Midway along a desk abacus, an upright strut props the top and bottom rails apart and steadies the bar that divides the beads. Taking heights from the lower rail's outer face and depths forward from the panel glued to the strut's rear, the rails are 6.5 mm thick with outer faces at 0 and 107 mm, each with a through slot 21.1 mm wide, from 0 to 5 mm deep plus 0.1 mm of play, with 1.2 mm corners; the bar is 6.5 mm thick, its underside at 75.5 mm and its rear edge 4 mm forward; and moving beads need everything beyond 9 mm forward kept clear. A hand can put 100 N on the upper rail and beads can push the bar up or down with 50 N, on each of the 2,000 made a year.

The strut works mainly as a short post, so its grain runs upright. Cherry is ample.

Tenons of 21 × 5 mm, with 1.2 mm corners to fill the routed slots, pass right through both rails. Between the rails the strut thickens to 7 mm, which leaves 2 mm clear of the beads' space. The extra 2 mm forms shoulders 94 mm apart that carry the rails without relying on glue: 100 N on 2 × 21 = 42 mm² is 2.4 MPa.

A housing 6.6 mm high and 3 mm deep takes the bar's rear edge. Its ledges carry 50 N at an average of 50 / 63 = 0.8 MPa. The 4 mm of wood left behind it sees about 8 MPa from the off-centre 100 N, even with no help from the bar or panel.

The piece is sawn from planed strip and milled, with the second shoulder set from the first so that their spacing holds.

CAD program (CadQuery, mm):

```python
"""Batten. Along z, rear face on y = 0."""

import cadquery as cq

HEIGHT = 107
WALL = 6.5
INSIDE_H = HEIGHT - 2 * WALL
CORNER_R = 1.2  # corners of tenons and mortises
GLUE = 0.1  # whole play of the beam in its housing, a push fit
BEAM_T, BEAM_Y, BEAM_Z = 6.5, 1, 75.5
BEAM_W = 19
BACK_Y = 24  # front of the panel behind the batten; this and BEAM_Y count back from the rails' front edge
BATTEN_W, BATTEN_TENON_T = 21, 5  # a tenon runs through each rail
BATTEN_T = 7  # between the shoulders that prop the rails
HOUSING_W, HOUSING_Z = BEAM_T + GLUE, BEAM_Z + BEAM_T / 2  # the batten carries the middle of the beam
HOUSING_WEB = BACK_Y - BEAM_Y - BEAM_W

tenons = (
    cq.Workplane("XY", origin=(0, -BATTEN_TENON_T, 0))
    .box(BATTEN_W, BATTEN_TENON_T, HEIGHT, centered=(True, False, False))
    .edges("|Z")
    .fillet(CORNER_R)
)
body = cq.Workplane("XY", origin=(0, -BATTEN_T, WALL)).box(
    BATTEN_W, BATTEN_T, INSIDE_H, centered=(True, False, False)
)
housing = cq.Workplane("XY", origin=(0, -HOUSING_WEB - BATTEN_T, HOUSING_Z)).box(
    BATTEN_W, BATTEN_T, HOUSING_W, centered=(True, False, True)
)
batten = tenons.union(body).cut(housing)

result = batten
```
